- A robot's forearm rolls ±180° on a hollow reducer. This part guards the cables that pass through it and keeps the reducer's grease away from them.
- Datum: its seat in the forearm, z 0, pointing to the elbow; mm.
- Seat: recess Ø42, 7 deep, four M3 on Ø32, tapped through to the cables' side, cable hole Ø17. The reducer covers the recess from z 7.
- Reducer shaft: bore Ø21, z 7.5 to 59, up to 2,600 rpm.
- Lip seal in the elbow: 20 × 28 × 4, z 62 to 66. It rubs on this part at up to 51 rpm and is entered blind.
- Elbow wall: hole Ø22, ending at z 74.
- Cable bundle: Ø13, moving as the joint turns.
- Yearly need: 800.

The seal asks for Ø20 and the forearm's cable hole is Ø17, so the tube is 20 by 17. That leaves a 1.5 mm wall, 0.5 mm to the spinning shaft and 2 mm round the bundle.

It screws to the forearm and turns with it, so the seal sees only the slow roll of the joint. I turn it from 6061-T6 bar. A lip would wear plain aluminium, so it is hard anodised, 30 µm.

The flange is 3 mm thick. With 3 mm screw heads on it, 1 mm stays free under the reducer. At Ø41.9 it drops easily into its recess. Fitted dry, it would let grease creep under the flange and through the M3 holes to the cables, so it gets liquid gasket on its seat and thread lock on its screws.

The tube is 78 mm long and ends 4 mm past the elbow's wall, so cables don't rub on the edge of the hole. Its last 3 mm taper to Ø18.4, which opens the lip gently when the forearm is pushed home.

The cables still rub on the tube's own mouth, and a 0.4 mm chamfer inside it would leave corners that can chafe them. So that edge has a 0.5 mm radius, polished ahead of anodising; the wall is 0.7 mm there, which leaves 0.2 mm of flat end.

CAD program (build123d, mm):

```python
"""J4 cable sleeve."""

import math
from collections import namedtuple
from build123d import *

LEAD_IN = 0.6
FREE = 0.1  # play of a rim that centres nothing
Sleeve = namedtuple("Sleeve", "outside bore length flange thick circle screw recess")
J4_SLEEVE = Sleeve(20, 17, 78, 42, 3, 32, 3, 7)
SLEEVE_LEAD = (0.8, 3)  # the taper that takes the J4 sleeve into its seal
SLEEVE_MOUTH = 0.5  # radius inside that end, where the cables rub; polished before anodising


def facing(way, level, u=0, v=0):
    """The plane at that level on an axis, looking along way ("+x" to "-z"); u and v move it along the other two axes, in the order x, y, z."""
    sign = 1 if way[0] == "+" else -1
    origin, normal, across = {"x": ((level, u, v), (sign, 0, 0), (0, 1, 0)), "y": ((u, level, v), (0, sign, 0), (1, 0, 0)),
                              "z": ((u, v, level), (0, 0, sign), (1, 0, 0))}[way[1]]
    return Plane(origin=origin, x_dir=across, z_dir=normal)


def polar(radius, angle):
    return radius * math.cos(math.radians(angle)), radius * math.sin(math.radians(angle))


def bolt_circle(diameter, count, start=0):
    return [polar(diameter / 2, start + 360 * k / count) for k in range(count)]


def string(circles):
    """Start, middle and end of each arc of a string drawn counter-clockwise round the circles."""
    leaves = [math.atan2(b[1] - a[1], b[0] - a[0]) - math.acos((a[2] - b[2]) / math.dist(a[:2], b[:2])) for a, b in zip(circles, circles[1:] + circles[:1])]
    arcs = []
    for (u, v, r), start, end in zip(circles, leaves[-1:] + leaves[:-1], leaves):
        sweep = (end - start) % math.tau if r > 0 else -((start - end) % math.tau)
        arcs.append([(u + r * math.cos(start + sweep * t), v + r * math.sin(start + sweep * t)) for t in (0, 0.5, 1)])
    return arcs


def outline(circles, plane=Plane.XY):
    arcs = [[plane.from_local_coords(p) for p in arc] for arc in string(circles)]
    return Wire([edge for arc, after in zip(arcs, arcs[1:] + arcs[:1]) for edge in (Edge.make_three_point_arc(*arc), Edge.make_line(arc[2], after[0]))])


def slab(circles, plane, low, high):
    return Solid.extrude(Face(outline(circles, plane.offset(low))), plane.z_dir * (high - low))


def turned(plane, profile):
    """A solid of revolution about the plane's normal; the profile is (radius, level) corners."""
    rim = Wire.make_polygon([plane.from_local_coords((r, 0, level)) for r, level in profile])
    return Solid.revolve(Face(rim), 360, Axis(plane.origin, plane.z_dir))


PITCH = {2.5: 0.45, 3: 0.5, 4: 0.7, 5: 0.8, 6: 1, 10: 1}  # M10 is a fine thread
CLEARANCE = {2.5: 2.9, 3: 3.4, 4: 4.5, 5: 5.5, 6: 6.6, 12: 13}
Holes = namedtuple("Holes", "way level spots d depth kind through countersink", defaults=(0,))
Pocket = namedtuple("Pocket", "way floor top shape at lead", defaults=((0, 0), False))
Facing = namedtuple("Facing", "way floor shape")


def drilled(way, level, spots, diameter, depth, kind="drill"):
    return Holes(way, level, spots, diameter, depth, kind, True)


def drill_depth(holes):
    """How deep the drill's full diameter goes."""
    return holes.depth + (0 if holes.through else 2.5 * PITCH[holes.d] if holes.kind == "tap" else 1)


def cutters(*features):
    """What the features take away."""
    solids = []
    for f in features:
        if isinstance(f, Holes):
            core, end = (f.d - PITCH[f.d] if f.kind == "tap" else f.d - 0.2) / 2, drill_depth(f)
            tip = [(0, -f.depth)] if f.through else [(core, -f.depth), (core, -end), (0, -end - core * math.tan(math.radians(20)))]
            mouth = [(0, 1), (f.countersink / 2 + 1, 1), (f.d / 2, (f.d - f.countersink) / 2)] if f.countersink else [(0, 0.5), (f.d / 2, 0.5)]
            solids += [turned(facing(f.way, f.level, *spot), [*mouth, (f.d / 2, -f.depth), *tip]) for spot in f.spots]
        elif isinstance(f, Facing) or isinstance(f.shape, list):
            top = f.top if isinstance(f, Pocket) else f.floor + float(f.way[0] + "6")
            plane = {"x": Plane.YZ, "y": Plane.XZ, "z": Plane.XY}[f.way[1]]
            solids.append(slab(f.shape, plane, *sorted(level * sum(plane.z_dir) for level in (f.floor, top))))
        else:
            r, high = f.shape / 2, abs(f.top - f.floor)
            mouth = [(r, high - LEAD_IN), (r + LEAD_IN + 0.1, high + 0.1), (0, high + 0.1)] if f.lead else [(r, high), (0, high)]
            solids.append(turned(facing(f.way, f.floor, *f.at), [(0, 0), (r, 0), *mouth]))
    return solids


def sleeve_spots(sleeve):
    return bolt_circle(sleeve.circle, 4, 45)


EDGE = 0.4
# mouth: the radius on the bore's edge at the last end, in place of its chamfer.
Round = namedtuple("Round", "outside inside nose mouth", defaults=((EDGE, EDGE), 0))


def steps(start, *runs):
    """Corners of a row of cylinders, each (diameter, end)."""
    out = []
    for diameter, end in runs:
        out += [(diameter, start), (diameter, end)]
        start = end
    return out


def broken(row, side):
    """The row with its sharp edges chamfered; side is 1 for an outside and -1 for a bore."""
    out = []
    for k, (d, z) in enumerate(row):
        beside = row[k + (1 if k % 2 else -1)][0] if 0 < k < len(row) - 1 else d - side * 9
        ends = [(d, z - EDGE), (d - side * 2 * EDGE, z)] if k % 2 else [(d - side * 2 * EDGE, z), (d, z + EDGE)]
        out += ends if side * (d - beside) > 1.9 else [(d, z)]
    return out


def outer_row(shape):
    (d, end), (deep, long) = shape.outside[-1], shape.nose
    return broken(shape.outside, 1)[:-2] + [(d, end - long), (d - 2 * deep, end)]


def lathe_piece(shape, *machined):
    with BuildPart() as piece:
        with BuildSketch(Plane.XZ) as section:
            bore = broken(shape.inside, -1) if shape.inside else [(0, shape.outside[0][1]), (0, shape.outside[-1][1])]
            if shape.mouth:
                bore[-2:] = [shape.inside[-1]]  # a plain corner, for the radius
            Polygon(*[(d / 2, z) for d, z in outer_row(shape) + bore[::-1]], align=None)
            if shape.mouth:
                fillet(section.vertices().group_by(Axis.Y)[-1].sort_by(Axis.X)[0], shape.mouth)
        revolve(axis=Axis.Z)
        if machined:
            add(list(machined), mode=Mode.SUBTRACT)
    return piece.part


def sleeve_shape(sleeve):
    return Round(steps(0, (sleeve.flange - FREE, sleeve.thick), (sleeve.outside, sleeve.length)), steps(0, (sleeve.bore, sleeve.length)))


def sleeve_holes(sleeve):
    return drilled("-z", 0, sleeve_spots(sleeve), CLEARANCE[sleeve.screw], sleeve.thick + 0.5)


J4_SLEEVE_SHAPE = sleeve_shape(J4_SLEEVE)._replace(nose=SLEEVE_LEAD, mouth=SLEEVE_MOUTH)

result = lathe_piece(J4_SLEEVE_SHAPE, *cutters(sleeve_holes(J4_SLEEVE)))
```
